- A robot backs onto a charging dock; this part holds its contacts against the dock's push.
- Datum: the top of the base plate, at two M5 tapped holes 36 mm apart across the robot.
- Contact block: insulating, 88 wide, 70 high, 10 thick. Its rear face stands 22 mm behind the holes and its centre 100.5 mm up. It has two M5 screws, 50 apart on that centre's level.
- Two live contacts, 18 mm in diameter and 28 apart one above the other, pass rearward through the part.
- A rescue socket with a 16 mm barrel also passes through, 28 to the robot's right of the block's centre and 22 above it.
- Room: a plastic bezel stands 7 mm behind the block's face, and a battery tray 11 mm ahead of the holes.
- Load: 100 N forward at the contacts, at every charge.
- 1,500 a year.

One bend is enough: an upright behind the block and a foot under the two screws, in 5 mm S235. That leaves 2 mm to the bezel. The dock's push draws the block off the upright, so its two M5 screws take the load, 50 N each.

The dock's 100 N acts 100 mm up. At the bend that is about 10 N m on 88 × 5² / 6 = 367 mm³, or 27 MPa, and the contacts move by about 0.3 mm.

The contacts are live, so they pass through a window of 30 × 58 mm that leaves 6 mm of air all round each. The block's screws enter threads tapped in the plate, since nuts behind it would hit the bezel. A 16.5 mm hole takes the socket. The upright ends 175 mm above the base plate. Laser-cut, bent, tapped and powder-coated.

CAD program (CadQuery, mm):

```python
"""Charge bracket, where it sits in the robot: x ahead, y left, z up from the ground. The base plate's top is at z = 30, its two tapped holes at x = -434."""

import cadquery as cq

FLOOR = 25  # the underside of the base plate and the covers
WAIST = 173  # where shell and skirts meet
SEAM = 0.5
PORT = (104, 84)
PORT_WINDOW = (30, 58)
PORT_Z = WAIST - SEAM - PORT[1] / 2
RESCUE_AT = (-28, 22)
RESCUE_THREAD = 16
BASE_T = 5
BASE_TOP = FLOOR + BASE_T
BRACKET_T = 5
CHARGE_X = -461
CHARGE_FOOT_X = -434
CHARGE_BLOCK = (88, 70, 10)
CHARGE_SCREW_PITCH = 50
FOOT_PITCH = 36
CLEAR = {3: 3.4, 4: 4.5, 5: 5.5, 6: 6.6, 8: 9, 10: 11, 12: 12.5, 16: 16.5}  # ISO 273 to M10; the rest for the barrels of switches and socket

web, foot = CHARGE_X + BRACKET_T, BASE_TOP + BRACKET_T  # the inner faces
top, toe = WAIST + 32, CHARGE_FOOT_X + 10

bracket = (
    cq.Workplane("XZ")
    .polyline([(CHARGE_X, BASE_TOP), (toe, BASE_TOP), (toe, foot), (web, foot), (web, top), (CHARGE_X, top)])
    .close()
    .extrude(CHARGE_BLOCK[0] / 2, both=True)
    .edges(cq.selectors.NearestToPointSelector((web, 0, foot)))
    .fillet(BRACKET_T)
    .edges("<X and <Z")
    .fillet(2 * BRACKET_T)
)

port = cq.Workplane("YZ", origin=(CHARGE_X, 0, PORT_Z))
rescue_hole = port.center(*RESCUE_AT).circle(CLEAR[RESCUE_THREAD] / 2).extrude(BRACKET_T)
window = port.rect(*PORT_WINDOW).extrude(BRACKET_T).edges("|X").fillet(4)
screw_holes = (
    cq.Workplane("YZ", origin=(CHARGE_X, 0, PORT_Z))
    .pushPoints([(CHARGE_SCREW_PITCH / 2, 0), (-CHARGE_SCREW_PITCH / 2, 0)])
    .circle(5 / 2)
    .extrude(BRACKET_T)
)
foot_holes = (
    cq.Workplane("XY", origin=(CHARGE_FOOT_X, 0, BASE_TOP))
    .pushPoints([(0, FOOT_PITCH / 2), (0, -FOOT_PITCH / 2)])
    .circle(CLEAR[5] / 2)
    .extrude(BRACKET_T)
)

result = bracket.cut(rescue_hole).cut(window).cut(screw_holes).cut(foot_holes)
```
